Please design the blade for the drone rotors that turn anticlockwise, seen from above. Each has two, free to swing in the rotor's plane so that they fold for transport.

The propeller is 635 mm across with 224 mm pitch. Each blade turns on an upright post, 12 mm in diameter, 20 mm from the rotor's axis; its partner's post is opposite. Washers above and below, with a wave spring over the upper one to take up play, leave 6.5 mm of height at the post. It must swing at least 80° either way without meeting its partner.

A pair lifts 82 N at 4,800 rpm, and each blade then pulls outward with about 1.8 kN. Design the post joint for twice that pull. Expect grit, rain, spray chemicals and the odd strike on a crop; customers replace blades themselves. We need 1,200 a year, with matched weights.

A twisted aerofoil at 1,200 a year, with repeatable weight and a low spare-part price, suits injection moulding. PA6-GF30 adds stiffness and tolerates knocks.

The eye is 30 mm across and 6.5 mm thick, with a 12.2 mm bore. Twice the pull, 3.6 kN, over its 17.8 × 6.5 mm section is 31 MPa on average. Its sides have 2° of draft. Two eyes on posts 40 mm apart leave 10 mm between them.

The root starts flat, an ellipse 24 × 6 mm, so that the eye lies square on its washers. Twist then builds up to the full pitch by 105 mm from the pivot. The chord is widest there, 58 mm, and narrows to 13 mm at the tip; thickness falls to 1.6 mm, which keeps mass and pull down outboard.

Lift alone would bend the root to about 90 MPa. The outward pull straightens the blade and lowers that; a spin test has to show by how much.

The eye fits the post either way up, and without a mark nothing on the blade would tell its hand or its upper face. A customer could then fit it upside down, where it lifts badly, or put a clockwise blade in its place, which pushes down. So "CCW" stands on the upper face, 60 mm from the pivot, in raised letters 5 mm high and 0.3 mm proud. The post still takes a wrong blade, so whoever fits one has to look for the letters.

The clockwise blade's designer is asked for "CW" in the same place and size. That blade is this one's mirror image, and has to be mirrored without these letters, or they would read backward and name the wrong hand.

The model, in build123d:

```python
"""Anticlockwise blade. x counts outward from the post's axis, 20 mm from the rotor's, and z upward from the eye's mid-height."""

import functools
import math
from build123d import *

PROP_D, PROP_PITCH, BLADE_PIVOT_R = 635, 224, 20
BLADE_POST_D = 12
EYE_R = 15
EYE_T = 6.5
EYE_BORE = BLADE_POST_D + 0.2
BLADE_TIP = PROP_D / 2 - BLADE_PIVOT_R
BLADE_ROWS = [(9, 12, -12, 6, 0), (21, 12, -12, 6, 0), (32, 13, -16.5, 5.8, 0.2), (45, 15.5, -25, 5.2, 0.5), (62, 19, -33, 4.6, 0.78),
              (82, 21, -37, 4.4, 0.95), (105, 21, -37, 4.2, 1), (135, 20, -35, 3.9, 1), (170, 18, -32, 3.6, 1), (205, 16, -28, 3.2, 1),
              (240, 13, -24, 2.8, 1), (268, 10, -20, 2.4, 1), (286, 6, -17, 2, 1), (BLADE_TIP, 0, -13, 1.6, 1)]
AIRFOIL = [(0.03, 0.3, 0.14), (0.12, 0.58, 0.2), (0.3, 0.8, 0.2), (0.55, 0.7, 0.16), (0.8, 0.42, 0.12), (0.96, 0.16, 0.08)]
# "CCW" on the upper face: the letters' outlines, 5 high, and where along the blade each begins
LETTER_C = [(1, 0), (3.5, 0), (3.5, 0.8), (1.3, 0.8), (0.8, 1.3), (0.8, 3.7), (1.3, 4.2), (3.5, 4.2), (3.5, 5), (1, 5), (0, 4), (0, 1)]
LETTER_W = [(1.1, 0), (1.9, 0), (2.8, 3), (3.7, 0), (4.5, 0), (5.6, 5), (4.7, 5), (4.1, 2), (3.2, 5), (2.4, 5), (1.5, 2), (0.9, 5), (0, 5)]
MARK, MARK_PROUD = [(52.7, LETTER_C), (57.2, LETTER_C), (61.7, LETTER_W)], 0.3


def blade_slope(x, twist):
    """The chord's slope for the propeller's pitch, eased off toward the root."""
    return twist * PROP_PITCH / (2 * math.pi * (x + BLADE_PIVOT_R))


def blade_section(x, lead, trail, thick, twist):
    """An airfoil at x. Toward the root it rounds into an ellipse."""
    slope, blend = blade_slope(x, twist), min(1, 1.5 * twist)
    with BuildSketch(Plane.YZ.offset(x)) as section:
        with BuildLine():
            for way, column in ((1, 1), (-1, 2)):
                points = [(lead, lead * slope)]
                for row in AIRFOIL:
                    y, share = lead + (trail - lead) * row[0], blend * row[column] + (1 - blend) * math.sqrt(row[0] * (1 - row[0]))
                    points.append((y, y * slope + way * thick * share))
                Spline(*points, (trail, trail * slope))
        make_face()
    return section.sketch.face()


@functools.cache
def make_blade_ccw():
    """The eye bears twice the 1.8 kN that the blade pulls at full power. Blades are weighed and kept as pairs, within 0.05 g."""
    with BuildPart() as part:
        loft([blade_section(*row) for row in BLADE_ROWS])
        with BuildSketch() as eye:
            SlotCenterPoint((3, 0), (0, 0), 2 * EYE_R)
        extrude(amount=EYE_T / 2, both=True, taper=2)
        Cylinder(EYE_BORE / 2, 2 * EYE_T, mode=Mode.SUBTRACT)
        lifted = Pos(0, 0, MARK_PROUD) * part.part  # trims the letters to the curve of the upper face
        for start, outline in MARK:
            with BuildPart(mode=Mode.PRIVATE) as letter:
                with BuildSketch(Plane.XY.offset(2)):  # inside the blade
                    Polygon(*[(start + x, y) for x, y in outline], align=None)
                extrude(amount=EYE_T)
                add(lifted, mode=Mode.INTERSECT)
            add(letter.part)
    return part.part


result = make_blade_ccw()
```
